Each landing leg of a spraying drone meets the underside of the body at a slant. This part joins the two.

Datum: the point where the leg's axis meets the plate.

- Leg: round tube, 22 mm outside, straying by 0.15 mm. Its axis is 26.2° from square to the plate, and its end lies 14 mm down the axis.
- A 4.5 mm cross hole, square to the plane of lean, goes through the leg 34 mm down the axis.
- The plate is 2 mm thick, with M4 clearance holes at −18 and +25 mm along the direction of lean and ±9 mm across. Screws come from above; there is no access for nuts below.
- A hard landing can bend the leg with 165 N m, where the leg itself yields. This part must outlast it.
- One design must serve all four corners.
- Mud, spray and washing. 800 a year.

The leg should give way first, so the socket is sized for 165 N m. A 28 mm square sleeve round a 22.3 mm bore keeps a section modulus of about 2,500 mm³ at the cross hole. That gives 66 MPa, a quarter of 6061-T6's yield.

The leg is bonded 32 mm deep and secured by an M4 bolt through the cross hole. The bore's 0.3 mm of play allows for drawn tube.

A flange 7 mm thick leans to lie flat on the plate. It runs from −23 to +30 mm, so a screw pair has a lever of 48 mm to the far edge. In the plane of lean the moment then pulls each of two screws with about 1.7 kN. Across it the lever is only 23 mm and the pull 3.6 kN, which is the weak direction. The flange is tapped through, as nuts cannot be reached.

The part is symmetrical about the plane of lean, so it fits every corner. Slanted flange and square sleeve are milled from one block and anodised.

CAD program (CadQuery, mm):

```python
"""Leg socket. The leg runs down Z; the flange leans to lie against the lower plate."""

import math
import cadquery as cq

TUBE_PLAY = 0.3
CLEAR = {3: 3.4, 4: 4.5, 5: 5.5}              # clearance holes by thread
LEAD_IN = 0.5
GEAR_D = 22
LEG_SPLAY = 21
LEG_RAKE = 16
LEG_WAY = cq.Vector(math.cos(math.radians(LEG_RAKE)) * math.sin(math.radians(LEG_SPLAY)), math.sin(math.radians(LEG_RAKE)),
                    -math.cos(math.radians(LEG_RAKE)) * math.cos(math.radians(LEG_SPLAY)))
LEG_TILT = math.acos(-LEG_WAY.z)              # radians
LEG_SOCKET_W, LEG_SOCKET_L, LEG_FROM, LEG_SCREW, LEG_FLANGE_T = 28, 46, 14, 34, 7
LEG_FLANGE, LEG_BOLTS = (-23, 30), [(x, y) for x in (-18, 25) for y in (-9, 9)]


def turned(profile):
    """A solid of revolution about Z from its (radius, z) corners."""
    return cq.Workplane("XZ").polyline(profile).close().revolve(360, (0, 0, 0), (0, 1, 0))


def socket_bore(d, depth):
    """A tube's seat from z = 0 down, with its lead-in."""
    return turned([(0, 0), (0, -depth), (d / 2, -depth), (d / 2, -LEAD_IN), (d / 2 + LEAD_IN, 0)])


def on_flange(x, z):
    """A point of the leaning flange, in the XZ profile."""
    return (x * math.cos(LEG_TILT) + z * math.sin(LEG_TILT), z * math.cos(LEG_TILT) - x * math.sin(LEG_TILT))


def underside(x):
    """Height of the flange's underside at x."""
    return -x * math.tan(LEG_TILT) - LEG_FLANGE_T / math.cos(LEG_TILT)


half = LEG_SOCKET_W / 2
side = [
    on_flange(LEG_FLANGE[0], 0),
    on_flange(LEG_FLANGE[1], 0),
    on_flange(LEG_FLANGE[1], -LEG_FLANGE_T),
    (half, underside(half)),
    (half, -LEG_SOCKET_L),
    (-half, -LEG_SOCKET_L),
    (-half, underside(-half)),
    on_flange(LEG_FLANGE[0], -LEG_FLANGE_T),
]
flange_plane = cq.Plane(
    origin=(0, 0, 0),
    xDir=(math.cos(LEG_TILT), 0, -math.sin(LEG_TILT)),
    normal=(math.sin(LEG_TILT), 0, math.cos(LEG_TILT)),
)

bracket = (
    cq.Workplane("XZ")
    .polyline(side).close()
    .extrude(half, both=True)
    .edges("|Y")
    .filter(lambda e: abs(abs(e.Center().x) - half) < 0.01 and e.Center().z > 1 - LEG_SOCKET_L)
    .fillet(3.1)
)

bore = (
    socket_bore(GEAR_D + TUBE_PLAY, LEG_SOCKET_L - LEG_FROM)
    .rotate((0, 0, 0), (1, 0, 0), 180)
    .translate((0, 0, -LEG_SOCKET_L))
)
flange_holes = cq.Workplane(flange_plane).pushPoints(LEG_BOLTS).circle(4 / 2).extrude(-(LEG_FLANGE_T + 4))
screw_hole = cq.Workplane("XZ").center(0, -LEG_SCREW).circle(CLEAR[4] / 2).extrude(LEG_SOCKET_W, both=True)

result = bracket.cut(bore).cut(flange_holes).cut(screw_hole)
```
